- Closes the rear of a desk's knee space and braces the two pedestals against each other.
- Heights are from the floor. The pedestals' facing sides are 608 mm apart, 19 mm plywood, reachable from inside the pedestals with the drawers out.
- The desktop's underside is at 743 mm. The panel may stand anywhere from 631 to 662 mm behind the pedestals' fronts, between the ends of the drawer slides and the pedestals' backs.
- Delivery crews take it out and refit it, and the pedestals must come back to the same place each time.
- When the desk is pushed or pulled sideways at one end, the far pedestal drags at the floor with about 300 N.
- Its front is seen by the sitter; dark-stained grain.
- Wood moisture shifts by 4% over the year.
- 60 a year.

Bracing needs height, so the panel runs from 160 mm above the floor up to the desktop, 583 mm in all. Solid wood that tall would move nearly 9 mm and shift its fixings, so it is 19 mm veneered plywood.

Glue is ruled out by delivery. Each end has one dry dowel at 450 mm to place it and two M6 bolts at 220 and 680 to draw it tight. The drag of 300 N acts at the floor, 680 mm below the upper bolt. The lower bolt, 460 mm below the upper, then sees at most 300 x 680 / 460 = 443 N.

The bolts screw into cross dowels 30 mm in from the ends. Their 10 mm bores open only to the rear, out of the sitter's sight.

The lower edge is a shallow arch, 22 mm high, cut on the router.

The model, in CadQuery:

```python
"""Modesty panel. Z counts from its lower edge, 160 mm above the floor, and +Y looks to the rear."""

import cadquery as cq

T = 19  # 3/4 in: frames, tops and thick plywood
DOWEL_D, DOWEL_L, DOWEL_IN = 8, 30, 12
HANDS = (-1, 1)
KNEE = 304
DESK_Z = 762
UNDER_Z = DESK_Z - T
MODESTY_Z, MODESTY_ARCH = 160, 22
KNEE_DOWELS = [450]
KNEE_BOLTS = [220, 680]
BOLT_CLEAR = 6.6
BOLT_DEPTH = 45
NUT_D = 10
NUT_L = 12
NUT_IN = 30


def arched(length, height, rise, thickness):
    """A board with an arch in its lower edge."""
    return (
        cq.Workplane("XZ")
        .moveTo(-length / 2, 0)
        .threePointArc((0, rise), (length / 2, 0))
        .lineTo(length / 2, height)
        .lineTo(-length / 2, height)
        .close()
        .extrude(thickness / 2, both=True)
    )


def end_holes(s, heights, d, depth):
    """Holes in the end on this hand."""
    return (
        cq.Workplane("YZ", origin=(s * KNEE, 0, 0))
        .pushPoints([(0, z - MODESTY_Z) for z in heights])
        .circle(d / 2)
        .extrude(-s * depth)
    )


piece = arched(2 * KNEE, UNDER_Z - MODESTY_Z, MODESTY_ARCH, T)

for s in HANDS:
    piece = piece.cut(end_holes(s, KNEE_DOWELS, DOWEL_D, DOWEL_L - DOWEL_IN + 1))
    piece = piece.cut(end_holes(s, KNEE_BOLTS, BOLT_CLEAR, BOLT_DEPTH))

# Its cross dowels go into the face that looks along +Y.
nuts = (
    cq.Workplane("XZ", origin=(0, T / 2, 0))
    .pushPoints([(s * (KNEE - NUT_IN), z - MODESTY_Z) for s in HANDS for z in KNEE_BOLTS])
    .circle(NUT_D / 2)
    .extrude((T + NUT_L) / 2)
)

result = piece.cut(nuts)
```
